The emergency stop of a cleaning robot sits in a window in the back of its painted ABS head shell. This part fills the window and carries the switch.

From the shell's outer face, in mm:
- The shell is 3 thick. The window is 73.2 × 51.2 at the inside, corners about R10.6, opening slightly outward.
- The visible plate should stand about 1 proud, with no fixings to be seen.
- Switch: M16 × 1 thread, 12 long, for the keyed hole of IEC 60947-5-1: 16.2 in diameter, recess 1.7 wide, 17.9 across in all. It clamps through a 0.5 collar, 43 in diameter, with a nut 4 thick and 21.9 across its corners, tightened from behind.
- A person may hit the button with 250 N.
- It is fitted from inside the shell, before the head is closed.
- 2,000 a year.

A blow pushes inward, so the part has to hang on the back of the shell without a visible screw. I make it a shallow cup with its floor outward. The floor is the plate, 72 × 50, 1 mm proud. Its sides widen inward, so the gap closes to 0.34 mm a side and the window centres it.

A flange 6 mm wide is solvent-cemented behind the shell. Both are ABS, so the cement fuses them. The land is about 1,300 mm², and 250 N on it is 0.19 MPa.

The floor is 3 mm thick. With collar and nut the stack is 7.5, inside the thread's 12. The keyed hole takes the twist when the button is turned free.

Two ribs, 4 deep and 1.8 thick, stiffen the floor. They stand 28 apart, so a socket fits over the nut. I expect roughly 30 MPa in them under the blow, an estimate to be tested. Everything hollow faces the core, so the mould needs no slide.

The part in CadQuery (millimetres):

```python
"""Stop cup."""

import math
import cadquery as cq

WALL, DRAFT = 3, 0.7  # of the mouldings
STOP_PLATE = (72, 50)
STOP_PLATE_R = 10
STOP_PROUD = 1
STOP_WALL, STOP_FLANGE, STOP_RIB, STOP_RIB_PITCH = 2, 6, 1.8, 30
STOP_HOLE = 16.2
STOP_KEY = (1.7, 9.8)


def lean(height, angle=DRAFT):
    return abs(height) * math.tan(math.radians(angle))


def pad(size, zs, r=0, draft=0, out=0):
    """A block about the origin, with corner radius r; its draft narrows it toward the second z."""
    sections = []
    for z, e in zip(zs, (-out, lean(zs[1] - zs[0], draft) - out)):
        section = cq.Sketch().rect(size[0] - 2 * e, size[1] - 2 * e)
        if r:
            section = section.vertices().fillet(r - e).reset()
        sections.append(section.moved(cq.Location((0, 0, z))))
    return cq.Workplane("XY").placeSketch(*sections).loft(ruled=True)


def stop_hole(zs):
    """Its recess takes the switch's key, and with it the twist that releases the stop."""
    depth = zs[1] - zs[0]
    return (
        cq.Workplane("XY", origin=(0, 0, zs[0]))
        .circle(STOP_HOLE / 2)
        .extrude(depth)
        .moveTo(0, STOP_KEY[1] / 2)
        .rect(*STOP_KEY)
        .extrude(depth)
    )


def make_stop_cup():
    """Its floor is the orange plate that fills the shell's window and carries the emergency stop. Its flange is solvent-cemented behind the shell."""
    floor, back = STOP_PROUD - WALL, -2 * WALL
    cup = (
        pad(STOP_PLATE, (STOP_PROUD, -WALL), STOP_PLATE_R, -4)
        .faces(">Z")
        .edges()
        .fillet(1.2)
        .union(pad(STOP_PLATE, (back, -WALL), STOP_PLATE_R, 2, STOP_FLANGE))
        .cut(pad(STOP_PLATE, (back, floor), STOP_PLATE_R, 2, -STOP_WALL))
        .edges(cq.selectors.BoxSelector((-50, -50, floor - 0.1), (50, 50, floor + 0.1)))
        .fillet(STOP_WALL / 2)
    )
    rib = pad((STOP_RIB, STOP_PLATE[1] - STOP_WALL), (floor, back), 0, DRAFT)
    for x in (-STOP_RIB_PITCH / 2, STOP_RIB_PITCH / 2):
        cup = cup.union(rib.translate((x, 0, 0)))
    return cup.cut(stop_hole((floor, STOP_PROUD)))


result = make_stop_cup()
```
